Fingers must be kept out of the upward water outlet of a hull-cleaning robot, where a propeller turns anticlockwise seen from above. The duct's mouth is 68 mm inside and 74 mm outside, with three equally spaced lugs just inside its rim, each 6 mm wide, 4 mm high and standing 2.7 mm inward; the shell round it lies 1 mm lower and has an 80 mm hole, notched for a 25 mm tether boot that rises 51 mm from the centre and, seen from above, 30° anticlockwise of a lug. A 12 mm test finger must not pass, while 24 m³/h of sea water must, with little loss; dealers take the part off without tools to reach the propeller, and it must not shake loose. Sun and salt, 500 a year.

The lugs invite a bayonet. Three hooks drop between them and turn 22° underneath, in the direction of the jet's swirl, so the flow tightens the cover. A 0.3 mm nib on each hook clicks in behind its lug.

ASA stands sun and salt, and a two-plate mould makes grille and hooks together. Blades in the mould reach the hooks' catching faces through the grille, so no slides are needed. With straight sides, the rings, the spokes and the rim's 68 mm opening would drag in the mould. They have 1° of draft, which narrows a bar from 2 mm underneath to 1.9 mm on top.

Two rings and nine spokes, each 2 mm wide underneath, leave gaps there of 8 mm at most between rings. Bars and hub block about 1,100 of the mouth's 3,600 mm²; what that costs in flow is still to be tested.

A 7 mm skirt fits between the duct and the shell's hole and centres the cover. The 86 mm rim hides the hole's edge. Rim and skirt are cut away along an arc, because the cover has to turn past the tether's boot.

The part in build123d (millimetres):

```python
"""Outlet cover. A finger guard on the duct's mouth. Its three hooks turn under the duct's lugs, with the swirl of the jet, and a nib on each clicks in behind."""

import math
from build123d import *

WALL = 3
DRAFT, SHUT_OFF = 1, 3.1  # degrees: on the grille, and where the mould's halves shut on each other
SLOPE, SHUT_SLOPE = math.tan(math.radians(DRAFT)), math.tan(math.radians(SHUT_OFF))
DUCT_BORE = 68
BLADES = 3
BLADE_TURN = 110
OUTLET_D = 86
GRILLE_RINGS = (15, 25)
LATCH_AT, LATCH_TURN, LATCH_W, LATCH_H, LATCH_DEEP, LATCH_NIB = BLADE_TURN - 180 / BLADES, 22, 6, 4, 2.7, 0.3
OUTLET_HOLE = 80
TETHER_AT = (9, 50)
BOOT_D = 25


def heading(a, b):
    return math.degrees(math.atan2(b[1] - a[1], b[0] - a[0]))


def turned(*profile):
    """A body of revolution about z, from (radius, z) corners."""
    with BuildPart() as body:
        with BuildSketch(Plane.XZ):
            with BuildLine():
                Polyline(*profile, close=True)
            make_face()
        revolve(axis=Axis.Z)
    return body.part


LATCH_IN = DUCT_BORE / 2 - LATCH_DEEP
LATCH_BACK, LATCH_TOE, LATCH_UNDER = -LATCH_W / 2 - 0.1, LATCH_W / 2 + 4, -LATCH_H - 0.1

bore, rim, skirt_in, skirt_out = DUCT_BORE / 2, OUTLET_D / 2, DUCT_BORE / 2 + WALL + 0.3, OUTLET_HOLE / 2 - 0.4
foot, heel, nib = LATCH_UNDER - 5, LATCH_BACK - 6, LATCH_W / 2 + 0.1
less = WALL * SLOPE  # what the draft takes off each side of a bar by its top
with BuildPart() as hook:
    with BuildSketch(Plane.YZ):
        Polygon((heel + 0.1, WALL), (heel, 0), (heel + 0.4, foot), (LATCH_BACK, foot), (LATCH_TOE - 0.1, LATCH_UNDER - 1.8), (LATCH_TOE, LATCH_UNDER - 0.5),
                (nib + 1.2, LATCH_NIB - LATCH_H), (nib + 0.6, LATCH_NIB - LATCH_H), (nib, LATCH_UNDER), (LATCH_BACK, LATCH_UNDER), (LATCH_BACK - (WALL - LATCH_UNDER) * SHUT_SLOPE, WALL), align=None)
    extrude(amount=bore, dir=(1, 0, 0))
    add(turned((LATCH_IN, WALL), (LATCH_IN - 0.1, 0), (LATCH_IN + 0.1, foot), (bore - 0.45, foot), (bore - 0.25, 0), (bore + 1, 0), (bore + 1, WALL)), mode=Mode.INTERSECT)
with BuildPart() as cover:
    add(turned((bore, 0), (skirt_in, 0), (skirt_in + 0.15, -6), (skirt_in + 0.8, -7), (skirt_out - 0.15, -7), (skirt_out, 0), (rim, 0), (rim - 0.1, WALL + 1),
               (rim - 5, WALL + 1), (rim - 6, WALL), (bore + less, WALL)))
    fillet(cover.edges().group_by(Axis.Z)[-1].sort_by(SortBy.LENGTH)[-1], 2.5)
    for r in GRILLE_RINGS:
        add(turned((r - 1, 0), (r + 1, 0), (r + 1 - less, WALL), (r - 1 + less, WALL)))
    with BuildSketch():
        with PolarLocations(20, 3 * BLADES, LATCH_AT + math.degrees((heel + LATCH_BACK) / 2 / bore)):
            Rectangle(30, 2)
    extrude(amount=WALL, taper=DRAFT)
    add(turned((5, 0), (7.5, 0), (7.2, 7), (6.2, 8), (0, 8), (0, 5.5), (4.8, 5.5)))
    with PolarLocations(0, BLADES, LATCH_AT):
        add(hook.part)
    for play, deep in ((1.6, WALL + 1), (4, -7)):  # room in rim and skirt to turn past the tether's boot
        with BuildSketch():
            with BuildLine(mode=Mode.PRIVATE):
                way = CenterArc((0, 0), math.hypot(*TETHER_AT), heading((0, 0), TETHER_AT), LATCH_TURN)
            SlotArc(way, BOOT_D + play)
        extrude(amount=deep, taper=-1, mode=Mode.SUBTRACT)

result = cover.part
```
